A foam hull block on a submersible is tied down to a metal bracket by a long M10 cap screw. Something must carry the screw's pull into the foam.

- The screw's head is 16 mm across and 10 mm high; its hole in the foam is 17 mm.
- It sits on the flat floor of a round pocket, 92 mm across and 19.6 mm deep at its lowest edge.
- Nothing may stand above the pocket's mouth.
- Pull: up to 2 kN, lasting.
- Keep the pressure on the foam below 1.5 MPa.
- It lives in sea water beside stainless steel.
- Eight are needed a year.

The screw's head is smaller than the hole in the foam, so without a wide washer it would fall straight through. A disc of 70 mm bears on 3620 mm² round the 17 mm hole: 2 kN gives 0.6 MPa, provided that the disc is stiff enough to press evenly.

The disc is of stainless steel 316, which forms no couple with the stainless screw. Under the head, 2 kN on the ring between 11 and 16 mm gives 19 MPa, which the steel bears easily.

Acetal would bear that too, and doesn't corrode. But it is hardly stiffer than the foam, so an acetal disc would bend and its rim would carry little. Through the 5 mm under the head the load would spread at some 45°, from 16 to 26 mm across. That leaves 304 mm² of foam round the hole, and 2 kN would give about 6.6 MPa there, over four times the limit. Steel is some 70 times stiffer than acetal: under an even load the disc's rim bends up less than 0.01 mm, so the whole face bears, with about 1 MPa at most. A disc weighs 0.28 kg, against 0.05 in acetal; the submersible's trim has to allow for that.

The disc is turned from bar, bored and parted off. It is 10 mm thick, with a 24 mm recess 5 mm deep for the head. The head's top then lies 15 mm above the pocket's floor, at least 4 mm below its mouth. The upper edge has a 2 mm chamfer, and 11 mm of room all round lets fingers lift the disc out.

The part in FreeCAD (millimetres):

```python
"""Tie disc, of stainless steel 316: acetal would bend, and press the foam only round its hole."""

import FreeCAD as App
import Part
from FreeCAD import Vector

TIE_D = 70
TIE_T = 10
TIE_SEAT = 5
CLEARANCE = {3: 3.4, 4: 4.5, 5: 5.5, 6: 6.6, 8: 9, 10: 11, 12: 13.5}


def half(*points):
    """The half section of a round piece, from (diameter, z) corners."""
    corners = [Vector(d / 2, 0, z) for d, z in points]
    return Part.Face(Part.makePolygon(corners + corners[:1]))


tie = half((CLEARANCE[10], 0), (TIE_D, 0), (TIE_D, TIE_T - 2), (TIE_D - 4, TIE_T), (24, TIE_T), (24, TIE_SEAT), (CLEARANCE[10], TIE_SEAT)).revolve(Vector(0, 0, 0), Vector(0, 0, 1), 360)

result = tie
Part.show(result)
```
